A servo swings this arm; a ball near its end pushes a rod, and its tip doubles as a foot on the desk. The datum is the shaft's axis and the arm's inner face, with x along the arm and y upward.
- Servo horn: hub 7 mm across and 4.1 mm high; single blade reaching 13 mm to its last centre, tapering from 5.6 to 3.8 mm wide. An M2 × 6 pan-head screw goes into the shaft, whose end is 3.1 mm above the datum.
- Ball: steel, 8 mm, tapped M2, with a flat 3.8 mm below its centre. Centre at (50.3, 6.8), 5 mm above the datum, axis leaning 25° toward the shaft.
- Desk contact: 6 mm radius about a point 53.5 mm out.
- The next servo's shaft is 15 mm away, with an equal hub.
- Servo stall: 0.18 N m.
- 300 a year.

Stall puts 0.18 N m / 51 mm = 3.5 N on the ball. The slim part of the arm, 30 mm out, is 7 mm high and 5.9 mm thick and sees 3.5 × 20 = 70 N mm, which is under 2 MPa. PLA carries that easily, so the arm is a filament print, lying on its inner face. Only the hub and the bulb touch the bed; between them the underside stands up to 1.4 mm above it for some 30 mm, and is printed on support.

The hub is 13.8 mm across and leaves 1.2 mm to its neighbour. A pocket with 0.1 mm of play takes the whole horn, so the blade drives the arm and the screw only holds it on. The screw's head is sunk, over a 0.9 mm web.

At the other end the arm swells into a round bulb of 6 mm radius, which is the foot. A shallow dish in it has a spherical seat that centres the ball. The ball's M2 screw comes from below, its head sunk deep in the bulb so that it never touches the desk.

The model, in CadQuery:

```python
"""Right arm."""

import cadquery as cq

ARM_LENGTH = 53.5  # shaft to the centre of the bulb
M2_CLEAR = 2.4
HORN_HUB_D = 7
HORN_H = 4.1
HORN_REACH = 13
HORN_ROOT_W = 5.6
HORN_TIP_W = 3.8
HORN_PLAY = 0.1
HUB_R, HUB_T, HUB_EDGE = 6.9, 6.7, 0.9
BULB_R, BULB_Z = 6, 5
ARM_ROWS = [(0, HUB_R, -0.5, HUB_T, HUB_EDGE), (5, 6.45, -0.5, HUB_T, HUB_EDGE), (10, 5.75, -0.5, HUB_T, 1), (15, 5.05, -0.2, 6.8, 1.15), (20, 4.4, 0.45, 6.9, 1.35), (25, 3.9, 0.95, 7, 1.6),
            (30, 3.5, 1.25, 7.1, 1.9), (35, 3.25, 1.4, 7.3, 2.25), (39, 3.25, 1.4, 7.6, 2.65), (42.5, 3.5, 1.3, 8.1, 3.1), (45.5, 4.05, 0.9, 8.9, 3.75), (48, 4.85, 0.15, 9.8, 4.6),
            (50, 5.5, -0.5, 10.5, 5.3), (52, 5.9, -0.9, 10.9, 5.75), (ARM_LENGTH, BULB_R, BULB_Z - BULB_R, BULB_Z + BULB_R, 5.85)]
ARM_SCREW_D, ARM_SCREW_SEAT = 4.8, 5
BALL_D, BALL_LEAN, BALL_RISE = 8, 25, 7.5  # the ball leans toward the hub
DISH_FLOOR, DISH_RIM = 3.7, 4.3
BALL_SEAT_D, BALL_SEAT_H = 4.6, 0.5
BALL_SCREW_SEAT = 1


def ball_seat():
    """The bulb's centre, with y toward the ball."""
    return cq.Workplane("XY", origin=(ARM_LENGTH, 0, BULB_Z)).transformed(rotate=(0, 0, BALL_LEAN))


def horn_outline(play):
    root, tip = HORN_ROOT_W / 2 + play, HORN_TIP_W / 2 + play
    return (
        cq.Sketch()
        .circle(HORN_HUB_D / 2 + play)
        .push([(HORN_REACH, 0)])
        .circle(tip)
        .reset()
        .polygon([(0, -root), (HORN_REACH, -tip), (HORN_REACH, tip), (0, root), (0, -root)])
        .clean()
    )


def arm_section(x, half, inner, outer, edge):
    plane = cq.Plane.named("YZ", origin=(x, 0, (inner + outer) / 2))
    face = cq.Face.makePlane(outer - inner, 2 * half)
    return face.fillet2D(edge, face.Vertices()).clean().moved(plane.location).outerWire()


def arm_end(side, x, half, inner, outer, edge):
    """Half a section, turned about its upright axis; side 1 closes the hub, -1 the bulb."""
    return (
        cq.Workplane("YZ", origin=(x, 0, 0))
        .moveTo(0, inner)
        .lineTo(side * (half - edge), inner)
        .tangentArcPoint((side * edge, edge))
        .lineTo(side * half, outer - edge)
        .tangentArcPoint((-side * edge, edge))
        .lineTo(0, outer)
        .close()
        .revolve(180, (0, 0), (0, 1))
    )


def make_right_arm():
    sections = [arm_section(*row) for row in ARM_ROWS]
    arm = (
        cq.Workplane(obj=cq.Solid.makeLoft(sections))
        .union(arm_end(1, *ARM_ROWS[0]))
        .union(arm_end(-1, *ARM_ROWS[-1]))
        .intersect(cq.Workplane("XY").box(4 * ARM_LENGTH, ARM_LENGTH, ARM_LENGTH, centered=(True, True, False)))
    )

    # the dish, and in it the seat that centres the ball
    dish = (
        ball_seat()
        .polyline([
            (0, DISH_FLOOR),
            (BALL_SEAT_D / 2, DISH_FLOOR),
            (BULB_R + 0.5, DISH_RIM),
            (BULB_R + 0.5, DISH_RIM + BULB_R),
            (0, DISH_RIM + BULB_R),
        ])
        .close()
        .revolve(360, (0, 0), (0, 1))
    )
    seat = (
        ball_seat()
        .polyline([
            (0, DISH_FLOOR - BALL_SEAT_H),
            (BALL_SEAT_D / 2 + 2 * BALL_SEAT_H, DISH_FLOOR - BALL_SEAT_H),
            (BALL_SEAT_D / 2, DISH_FLOOR + BALL_SEAT_H),
            (0, DISH_FLOOR + BALL_SEAT_H),
        ])
        .close()
        .revolve(360, (0, 0), (0, 1))
    )
    ball = ball_seat().center(0, BALL_RISE).sphere(BALL_D / 2)
    arm = arm.cut(dish).union(seat).cut(ball)

    # the ball's screw lies sunk in the underside of the bulb
    screw = (
        ball_seat()
        .polyline([
            (0, -BALL_RISE),
            (ARM_SCREW_D / 2, -BALL_RISE),
            (ARM_SCREW_D / 2, BALL_SCREW_SEAT),
            (M2_CLEAR / 2, BALL_SCREW_SEAT),
            (M2_CLEAR / 2, BALL_RISE),
            (0, BALL_RISE),
        ])
        .close()
        .revolve(360, (0, 0), (0, 1))
    )
    arm = arm.cut(screw)

    # the pocket that the horn drives
    pocket = cq.Workplane("XY").placeSketch(horn_outline(HORN_PLAY)).extrude(HORN_H)
    lead_in = cq.Solid.makeCone(HORN_HUB_D / 2 + HORN_PLAY + 0.4, HORN_HUB_D / 2 + HORN_PLAY, 0.4)
    return (
        arm.cut(pocket)
        .cut(cq.Workplane(obj=lead_in))
        .copyWorkplane(cq.Workplane("XY", origin=(0, 0, HUB_T + 0.1)))
        .cboreHole(M2_CLEAR, ARM_SCREW_D, HUB_T + 0.1 - ARM_SCREW_SEAT, HUB_T)
    )


result = make_right_arm()
```
